Design the body that holds the lenses and rings of a 20x microscope objective on one axis; 1,500 a year. Heights are from the nosepiece face, positive toward the specimen.
- Nosepiece: M25 x 0.75, 5 mm deep at most, 0.3 N·m.
- Rear cell: 18.99 mm diameter, 20 mm flange seated at +4.
- Sliding cell: 18.99 mm, +14.5 to +34 over its stroke. Its 4.96 mm pin passes out at 180°, centre +17 to +18, and must not turn.
- Front stack, seated at +35: a 20.2 mm cell (+35.5 to +39), pushed sideways from outside, then a 20.39 mm cell to +45.
- M21 x 0.5 rings lock both ends.
- Outside: 25 mm ring turning, +12.5 to +23.5; M24 x 0.5 ring seated at +24.5; nose cap, same thread, 23.2 mm register, seated at +47.5; 27.2 mm sleeve stopped at +10.3, M1.6 screw at −60°, +8.2, tip radius 12.7.

Everything here shares one axis, so I make one piece, turned from C360 brass. The guide bore, front bore and journal are cut in one chucking, and the bores are then lapped to 19.00 and 20.40 mm. That leaves the sliding, rear and front cells 0.01 mm of play.

The journal is 24.94 mm, a free greased fit for the turning ring, with about 3 mm of wall over the guide bore. A 28.8 mm flange does two jobs: its front face takes the ring's thrust at +12.5, and its rear face stops the sleeve at +10.3.

The pin runs in a milled slot, 5 mm wide and 6.4 mm long. It has 0.04 mm of side play and about 0.2 mm beyond the stroke at each end, so the slot never acts as the stop.

Four 1.5 mm holes at +37.2 let pins push the floating cell both ways on two axes. They sit in a plain 3 mm band, clear of the M24 thread. A 2 mm pocket takes the sleeve's screw and leaves about 1 degree each way for zeroing.

CAD program (build123d, mm):

```python
"""Carrier. z = 0 is its rear end, 5 mm behind the nosepiece face; z rises toward the specimen."""

from math import cos, radians, sin
from build123d import *

MOUNT_D = 24.9
MOUNT_CORE = 23.8
MOUNT_PILOT = 0.5
MOUNT_RELIEF = 1.2
SHOULDER_Z = 5
RUN = 0.04
EASY = 0.06
EDGE, CLEAR = 0.2, 0.2  # broken edges; play where nothing is centred
RELIEF = 1
START = 0.4
STROKE = 1  # of the sliding cell, toward the nose
FOLLOWER_Z, FOLLOWER_AT, SLOT_W, OVERRUN = 22, 180, 5, 0.2
SEAT_D, FLANGE_D, JOURNAL_D, NOSE_THREAD = 27.2, 29, 25, 24
FLANGE_Z = 15.3
JOURNAL_Z = 17.5
CLOSING_Z = 29.5
CARRIER_L = 52.5
REGISTER_D, REGISTER_Z = 23.2, 48  # centres the nose cap
GUIDE_D, CELL_D, RING_THREAD = 19, 20.4, 21
GUIDE_FROM, GUIDE_TO, CELL_TO = 9, 40, 48.8
SLOT_Z, SLOT_L = FOLLOWER_Z + STROKE / 2, SLOT_W + STROKE + 2 * OVERRUN
CENTRING_D, CENTRING_Z, CENTRING_HOLES, CENTRING_BAND = 1.5, 42.2, 4, 3  # for the pins that shift the floating cell
KNURL_D = 34
SMALL_SCREW = 1.6
SMALL_SCREW_L = 2.5
INDEX_SCREW_Z = 13.2
SLEEVE_SCREW_AT = -60
TIP_R = 12.7
TIP_PLAY = 0.4


def section(outside, inside, grooves=(), recesses=()):
    """Half section of a turned piece. Outlines are (diameter, z), grooves and recesses (diameter, from, to)."""
    with BuildSketch(Plane.XZ) as half:
        Polygon(*[(d / 2, z) for d, z in outside + inside[::-1]], align=None)
        for cuts, side in ((grooves, Align.MIN), (recesses, Align.MAX)):
            for d, low, high in cuts:
                with Locations((d / 2, low)):
                    Rectangle(KNURL_D / 2, high - low, align=(side, Align.MIN), mode=Mode.SUBTRACT)
    return half.sketch


def radial(angle, z, r=0):
    """A plane that looks outward from the axis, with its y along the axis."""
    out = Vector(cos(radians(angle)), sin(radians(angle)))
    return Plane(out * r + Vector(0, 0, z), x_dir=Vector(0, 0, 1).cross(out), z_dir=out)


CARRIER_OUT = [
    (MOUNT_CORE - 2 * EDGE, 0), (MOUNT_CORE, EDGE), (MOUNT_CORE, MOUNT_PILOT), (MOUNT_D, 2 * MOUNT_PILOT), (MOUNT_D, SHOULDER_Z),
    (SEAT_D - RUN - EDGE, SHOULDER_Z), (SEAT_D - RUN, SHOULDER_Z + EDGE / 2), (SEAT_D - RUN, FLANGE_Z),
    (FLANGE_D - CLEAR, FLANGE_Z), (FLANGE_D - CLEAR, JOURNAL_Z), (JOURNAL_D - EASY, JOURNAL_Z), (JOURNAL_D - EASY, CLOSING_Z),
    (NOSE_THREAD, CLOSING_Z), (NOSE_THREAD, REGISTER_Z - START), (REGISTER_D - RUN, REGISTER_Z),
    (REGISTER_D - RUN, CARRIER_L - EDGE), (REGISTER_D - RUN - 2 * EDGE, CARRIER_L)]
CARRIER_IN = [
    (RING_THREAD, 0), (RING_THREAD, GUIDE_FROM), (GUIDE_D + 2 * EDGE, GUIDE_FROM), (GUIDE_D, GUIDE_FROM + EDGE),
    (GUIDE_D, GUIDE_TO), (CELL_D, GUIDE_TO), (CELL_D, CELL_TO), (RING_THREAD, CELL_TO + RELIEF), (RING_THREAD, CARRIER_L)]
CARRIER_GROOVES = [
    (MOUNT_CORE, SHOULDER_Z - MOUNT_RELIEF, SHOULDER_Z), (NOSE_THREAD - 2 * START, CLOSING_Z, CLOSING_Z + RELIEF),
    (NOSE_THREAD - 2 * START, CENTRING_Z - CENTRING_BAND / 2, CENTRING_Z + CENTRING_BAND / 2)]
CARRIER_RECESSES = [(RING_THREAD + CLEAR, GUIDE_FROM - RELIEF, GUIDE_FROM), (RING_THREAD + CLEAR, CELL_TO, CELL_TO + RELIEF)]
CENTRING_AT = [i * 360 / CENTRING_HOLES for i in range(CENTRING_HOLES)]

with BuildPart() as carrier:
    revolve(section(CARRIER_OUT, CARRIER_IN, CARRIER_GROOVES, CARRIER_RECESSES), Axis.Z)
    with BuildSketch(radial(FOLLOWER_AT, SLOT_Z)):  # keeps the pin, and with it the sliding cell, from turning
        SlotOverall(SLOT_L, SLOT_W, rotation=90)
    extrude(amount=JOURNAL_D, mode=Mode.SUBTRACT)
    with BuildSketch(*[radial(angle, CENTRING_Z) for angle in CENTRING_AT]):
        Circle(CENTRING_D / 2)
    extrude(amount=NOSE_THREAD, mode=Mode.SUBTRACT)
    with BuildSketch(radial(SLEEVE_SCREW_AT, INDEX_SCREW_Z, TIP_R)):
        Circle((SMALL_SCREW + TIP_PLAY) / 2)
    extrude(amount=SMALL_SCREW_L, mode=Mode.SUBTRACT)

result = carrier.part
```
